When a strain wave gear brakes its load, its cam is pushed toward the motor. This part catches it. Heights are in mm from the face that looks at the cam.

- Cam: steel, rear face 0.2 ahead, 27 across with a 13.2 bore and a 0.3 chamfer. It turns with this part but slides sideways by up to 0.1. Thrust is about 70 N at peak torque.
- Hub end, 13 across, presses at 0 with 3.3 kN.
- Ball bearing inner ring, 12 x 15.8 with a 0.3 chamfer at the bore, takes that force at 4.2. The outer ring, from 15.9, must stay free.
- Shaft: 7.98.
- Circlip from 3.0 to 4.2, fixed, with eyes reaching in to 16.8 diameter.
- Grease; 1,500 a year.

The cam rubs here in tiny sideways strokes, steel on whatever this is, so the collar is phosphor bronze.

It has two diameters because its neighbours want different things. In front, a flange of 19 mm gives the cam about 120 mm² to lean on, or 70/120 = 0.6 MPa. It is 2 mm thick and ends 1 mm before the circlip. Behind, a neck of 15 mm passes under the circlip's eyes with 0.9 mm to spare and presses on the inner ring alone.

The clamping pressure is highest where the neck meets that ring: 3,300 N on 43 mm² is 77 MPa, which the bronze bears.

The piece is turned and reamed from bar, then faced to length on its thrust side.

The part in CadQuery (millimetres):

```python
"""Thrust collar. Clamped between the hub and the input bearings' inner rings; its flange takes the cam's rearward thrust. Origin: its front face"""

import cadquery as cq

EDGE = 0.3  # broken edges and lead-ins
SEAM = 0.2  # chamfer at seams and on small edges
CAM_AT = 30.8
CAM_SEAT = 6.4
CAM_RIM = 1
END_PLAY = 0.2
HUB_BORE = 8
THRUST_AT = CAM_AT + CAM_SEAT + CAM_RIM + END_PLAY
THRUST_D, THRUST_FLANGE, THRUST_NECK_D = 19, 2, 15
BEARING_AT = 42.6

back = BEARING_AT - THRUST_AT
collar = (
    cq.Workplane("XY")
    .circle(THRUST_D / 2)
    .extrude(THRUST_FLANGE)
    .faces(">Z")
    .workplane()
    .circle(THRUST_NECK_D / 2)
    .extrude(back - THRUST_FLANGE)
    .faces(">Z")
    .workplane()
    .hole(HUB_BORE)
)
collar = collar.edges(cq.selectors.RadiusNthSelector(-1)).chamfer(SEAM)  # flange
collar = collar.faces(">Z").edges(cq.selectors.RadiusNthSelector(-1)).chamfer(SEAM)  # neck
collar = collar.edges(cq.selectors.RadiusNthSelector(0)).chamfer(EDGE)  # bore

result = collar
```
